This part takes 205 W from a processor's lid and passes it to four heat pipes and an aluminium base. Heights count from its contact face, positions from its centre.

The lid is 68 x 50 mm. The base has a window of 48.4 x 44.4 mm, corners R3.2, in a ledge whose underside is at 2.0 mm. That ledge pushes down with up to 1,330 N, and the solder must not carry it. Round the window the ledge is flat over 70.4 x 53.4 mm, save for four notches, 7.6 mm wide at the top, that let the pipes out. The base's top is at 4.8 mm, where fin feet cross the block and are soldered to it.

The pipes are 6 mm round with axes at 4.8 mm. Two run straight at x = ±16 from y = -10 out to the back (+y). Two start at y = 20, x = ±5.5, step out at 45° between y = -8 and -17 to x = ±14.5, and leave at the front; their bends are R12.

The contact face must be flat to 0.05 mm after soldering. Yearly need: 100,000.

Copper suits the dense heat here, conducting about four times as well as cast aluminium. The block is left bare, since solder wets copper.

A 70 x 53 mm flange covers the lid with 1 mm to spare at the ends and 1.5 mm at the sides. It is 2 mm thick and lies under the base's ledge, so the clamp presses the joint shut. The 48 x 44 mm boss locates the block with 0.2 mm of play. Its top is at 4.7 mm, which leaves 0.1 mm for solder under the fins.

The grooves are 6.3 mm wide for a 6 mm pipe and run 0.6 mm past each tip, so the legs lie half sunk and bedded in solder. Under them 1.65 mm of copper remains.

The block is blanked from 5 mm strip, and the step and grooves are milled. The spare 0.3 mm comes off the contact face after soldering, because a face cut earlier could warp in the heat.

CAD program (CadQuery, mm):

```python
"""Contact block. Its underside, cut flat after soldering, lies on the LGA 3647 processor's lid."""

import math
import cadquery as cq

FRONT = -1
BACK = 1
BASE_T = 4.5
BLOCK_L, BLOCK_W, FLANGE_T, BLOCK_R = 70, 53, 2, 3
BOSS_L, BOSS_W = 48, 44
BLOCK_PROUD = 0.3
SOLDER_GAP = 0.1
BLOCK_T = BLOCK_PROUD + BASE_T - SOLDER_GAP
PITCH = 2.04
CENTRE_FINS = 22
CENTRE_Y = CENTRE_FINS * PITCH / 2
# side, foot, x, z
PIPES = {"A": (FRONT, -14.5, -34, 41), "B": (BACK, -16, -16, 26),
         "C": (BACK, 16, 16, 44.5), "D": (FRONT, 14.5, 34, 23)}
PIPE_D = 6
BEND_R = 2 * PIPE_D  # the pipe maker's least radius; the low pipes have no room for three diameters
BEND_Y = CENTRE_Y + 0.2
LEG_X, JOG_Y = 5.5, 17  # the front pipes step in at 45 degrees, so that four legs lie evenly over the die
LEG_ENDS = {FRONT: 20, BACK: -10}  # y of the lower legs' tips
GROOVE_D, GROOVE_RUN_ON = 6.3, 0.6  # the legs lie half sunk in the block, bedded in solder


def riser(pipe):
    """The two corners of a pipe's bend; z = 0 is the top of the base."""
    side, foot, x, z = pipe
    y = side * (BEND_Y + BEND_R)
    return [(foot, y, 0), (x, y, z)]


def lower_leg(pipe, run_on=0):
    """The corners of a pipe's way over the block, from its tip to under its riser."""
    side, foot = pipe[:2]
    x = math.copysign(LEG_X, foot) if side == FRONT else foot
    jog = [(x, abs(foot - x) - JOG_Y, 0), (foot, -JOG_Y, 0)] if side == FRONT else []
    return [(x, LEG_ENDS[side] - side * run_on, 0), *jog, riser(pipe)[0]]


def route(corners):
    path = cq.Wire.makePolygon([cq.Vector(*c) for c in corners])
    return path.fillet(BEND_R) if len(corners) > 2 else path


def rod(path, d, end_r=0):
    """A round section along a path."""
    start = cq.Plane(origin=path.startPoint(), normal=path.tangentAt(0))
    bar = cq.Workplane(start).circle(d / 2).sweep(path)
    if end_r:
        bar = bar.faces("%PLANE").edges().fillet(end_r)
    return bar


block = cq.Workplane("XY").rect(BLOCK_L, BLOCK_W).extrude(FLANGE_T).edges("|Z").fillet(BLOCK_R)
boss = cq.Workplane("XY").rect(BOSS_L, BOSS_W).extrude(BLOCK_T).edges("|Z").fillet(BLOCK_R)
block = block.union(boss)
for pipe in PIPES.values():
    groove = rod(route(lower_leg(pipe, GROOVE_RUN_ON)), GROOVE_D, PIPE_D / 2)
    block = block.cut(groove.translate((0, 0, BLOCK_T + SOLDER_GAP)))

result = block
```
